Each hydraulic motor has two small ball valves for leakage oil, and each needs a closure that can be taken out for service. It screws into an SAE J1926 port, 7/16-20 UNF, with a 21 mm spot face; all depths run inward from that face.

Past the thread is a 7 mm hole. A 5 mm ball closes a seat at its far end, and the near side of the closed ball lies 22.7 deep. The ball should lift 2 mm and no more. A light spring, 4.4 mm outside and 3.6 inside, rests on the ball at 23.4. It needs a seat at 9 deep and must not buckle.

Supply oil at up to 300 bar stands behind the closure, and the outside sees rain and mud. Two a motor makes 6,000 a year.

One turned piece can do three jobs here: close the port, guide the spring and stop the ball. The threaded body ends 9 mm deep, where the spring sits. From there a 3 mm stem runs on inside the spring, with 0.3 mm a side, to 20.7 mm. That leaves the ball exactly its 2 mm of lift, and a separate stop isn't needed.

Oil at 300 bar on the port's 12.45 mm seal mouth pushes outward with 3.7 kN. About 5.7 mm of full thread carries that at roughly 31 MPa in shear, as the plug's teeth fill only about two-thirds of the cylinder at the 9.9 mm core.

A 14.3 mm head, 3 mm thick, seats on the spot face, with a 9 mm neck below it for the O-ring. The 4.76 mm hex socket is 5 mm deep and leaves 1.75 mm of wall at its corners inside the neck.

Free-cutting steel suits the long, thin stem and the volume. Zinc plating keeps the exposed head from rusting.

The part in CadQuery (millimetres):

```python
"""Check plug. z = 0 is the spot face, and the plug runs inward to -z.

CHECK_SEAT_Z, CHECK_FACE_Z and BALL_Z are instead places in the housing, measured from its opposite face:
there the spot face lies at -60 and inward is +z.
"""

from math import cos, radians, tan
import cadquery as cq

PLUG = dict(d=11.11, pitch=25.4 / 20, core=9.9, seat=12.45, angle=12, seat_depth=2.4, tap=11.5, drill=14)  # SAE J1926-1 7/16-20 UNF
CHECK_D = 7
CHECK_SEAT_Z = -34
CHECK_FACE_Z = -60
BALL_D = 5
CHECK_LIFT = 2
PLUG_L, PLUG_HEAD_D, PLUG_HEAD, PLUG_AF, PLUG_SOCKET, STEM_D = 9, 14.3, 3, 4.76, 5, 3
PLUG_ORING = (9, 1.8)
POINT = tan(radians(31))  # depth of a drill's point to its radius
BALL_Z = CHECK_SEAT_Z + CHECK_D / 2 * POINT - BALL_D / 2 / cos(radians(31))
STEM_L = BALL_Z - BALL_D / 2 - CHECK_LIFT - CHECK_FACE_Z  # from the check plug's seat; it guides the spring and stops the ball
PLUG_OUTLINE = [(PLUG_HEAD_D / 2 - 0.6, PLUG_HEAD), (PLUG_HEAD_D / 2, PLUG_HEAD - 0.6), (PLUG_HEAD_D / 2, 0), (PLUG_ORING[0] / 2, 0), (PLUG_ORING[0] / 2, -2.5),
                (PLUG["d"] / 2, -2.5), (PLUG["d"] / 2, 0.8 - PLUG_L), (PLUG["d"] / 2 - 0.8, -PLUG_L)]
STEM_OUTLINE = [(STEM_D / 2, -PLUG_L), (STEM_D / 2, 0.5 - STEM_L), (STEM_D / 2 - 0.5, -STEM_L)]


def drilled(d, depth, z):
    """A drilled hole from z down, with its point."""
    return (
        cq.Workplane("XZ", origin=(0, 0, z))
        .polyline([(0, 0), (d / 2, 0), (d / 2, -depth), (0, -depth - d / 2 * POINT)])
        .close()
        .revolve(360, (0, 0, 0), (0, 1, 0))
    )


outline = PLUG_OUTLINE + STEM_OUTLINE

socket = (
    cq.Workplane("XY", origin=(0, 0, PLUG_HEAD))
    .polygon(6, PLUG_AF / cos(radians(30)))
    .extrude(-PLUG_SOCKET)
)

plug = (
    cq.Workplane("XZ")
    .polyline([(0, outline[0][1]), *outline, (0, outline[-1][1])])
    .close()
    .revolve(360, (0, 0, 0), (0, 1, 0))
    .cut(socket)
    .cut(drilled(PLUG_AF + 0.04, PLUG_SOCKET + 1, PLUG_HEAD))
)

result = plug
```
